This is the core of a water-driven finger that curls round a jellyfish. Lengths count from its root end, heights from the palm's wall. The wall has a recess below the root, 14.7 x 9.4 mm and 1.5 deep. A clamp covers 3 to 21 with a slot 9.4 wide and 1.7 high, relieved to 2.2 over the middle 5.6 mm from 9.5 on. A 0.35 mm rubber film will close the outer side; a 0.15 mm fibre sheet that can't stretch lines the gripping side beyond 14.5. A feed tube of 1.8 mm goes 11 mm into the root and wants 0.3 mm of adhesive above and below. At 41 kPa the finger must curl inward with no more than about 2 N mm; vented, it must swing 45° outward by itself. It has to reach at least 100 mm beyond the clamp. 120 a year, salt water.

Softness and a built-in return both come from the rubber, so I mould it in Shore 20A silicone, already bowed 45° at R30 just past the clamp. One two-part mould serves 120 a year; its upper half forms every hollow.

With film and sheet the finger is 2 mm thick, which the 1.7 mm slot squeezes by 15 %. It is 136 long, with 115 free. A channel 5 wide and 0.5 deep leaves a 1 mm floor, 2 mm side walls for bonding the film, and 2 mm at the tip. So shallow a channel keeps the curling force low.

Tube and adhesive need 2.4 mm, more than the strip has, so a pad fills the wall's recess. In it lie a pocket 8 mm long for adhesive, a 1.5 mm dam with a cradle that centres the tube, and a well round the tube's mouth, which lies 1.5 mm beyond the dam. The cradle is open above the tube, with 0.3 mm left under the film, so adhesive can creep past and block the mouth: use a paste, and fill from the dam outward, so that the surplus leaves at the root end.

The part in build123d (millimetres):

```python
"""Finger body.

The origin is the centre of the bow, with x along the tip and z outward.
ROOT is the brief's datum: the root end at the palm's wall, with x into the finger and z out of the wall.
"""

import math
from build123d import *

HOLDER_L = 18
FINGER_W, FINGER_L = 9, 136
FIBRE_T, FLOOR_T = 0.15, 1
CHANNEL_W, CHANNEL_H, MEMBRANE_T = 5, 0.5, 0.35
FINGER_T = FIBRE_T + FLOOR_T + CHANNEL_H + MEMBRANE_T
BODY_TOP = FINGER_T - MEMBRANE_T
TIP_WALL = 2
ROOT_OUT = 3  # length that sticks out of the clamp at the root end
HELD_L = ROOT_OUT + HOLDER_L
BOW, BOW_R = 45, 30
BOW_END = HELD_L + BOW_R * math.radians(BOW)
PAD_L, PAD_T = 14.5, 1.5
SEAL_L = 8
DAM_T = 1.5
WELL_L = 3.5
FEED_D = 1.8
SEAL_GAP = 0.3
POCKET_H = FEED_D + 2 * SEAL_GAP
FEED_H = BODY_TOP - POCKET_H / 2
ONWARD = (Align.MIN, Align.CENTER, Align.MIN)
ROOT = Rot(0, BOW, 0) * Pos(-HELD_L, 0, -BOW_R)


def station(along, height=0):
    """The point so far along a finger, and so high over its gripping face."""
    on_bow = min(max(along, HELD_L), BOW_END)
    return (Rot(0, math.degrees((BOW_END - on_bow) / BOW_R), 0) * Pos(along - on_bow, 0, height - BOW_R)).position


def strip(width, low, high, start=0, end=FINGER_L):
    """A band along a finger, between two heights over its gripping face."""
    with BuildPart() as band:
        with BuildSketch(Plane.XZ):
            with BuildLine():
                sides = [[(p.X, p.Z) for p in (station(along, height) for along in (start, HELD_L, BOW_END, end))] for height in (low, high)]
                for root, bow_from, bow_to, tip in sides:
                    Line(root, bow_from)
                    RadiusArc(bow_from, bow_to, bow_to[1])
                    Line(bow_to, tip)
                Line(sides[0][0], sides[1][0])
                Line(sides[0][-1], sides[1][-1])
            make_face()
        extrude(amount=width / 2, both=True)
    return band.part


with BuildPart() as body:
    add(strip(FINGER_W, FIBRE_T, BODY_TOP))
    with Locations(ROOT * Pos(0, 0, -PAD_T)):
        Box(PAD_L, FINGER_W, PAD_T + BODY_TOP, align=ONWARD)
    add(strip(CHANNEL_W, BODY_TOP - CHANNEL_H, FINGER_T, SEAL_L + DAM_T, FINGER_L - TIP_WALL), mode=Mode.SUBTRACT)
    for start, length in ((0, SEAL_L), (SEAL_L + DAM_T, WELL_L)):  # pocket and well
        with Locations(ROOT * Pos(start, 0, BODY_TOP - POCKET_H)):
            Box(length, CHANNEL_W, FINGER_T + POCKET_H, align=ONWARD, mode=Mode.SUBTRACT)
    with BuildSketch(Plane(ROOT * Pos(SEAL_L, 0, FEED_H) * Rot(0, 90, 0))):  # the tube's cradle in the dam
        SlotCenterPoint((-POCKET_H / 2, 0), (0, 0), FEED_D)
    extrude(amount=DAM_T, mode=Mode.SUBTRACT)

result = body.part
```
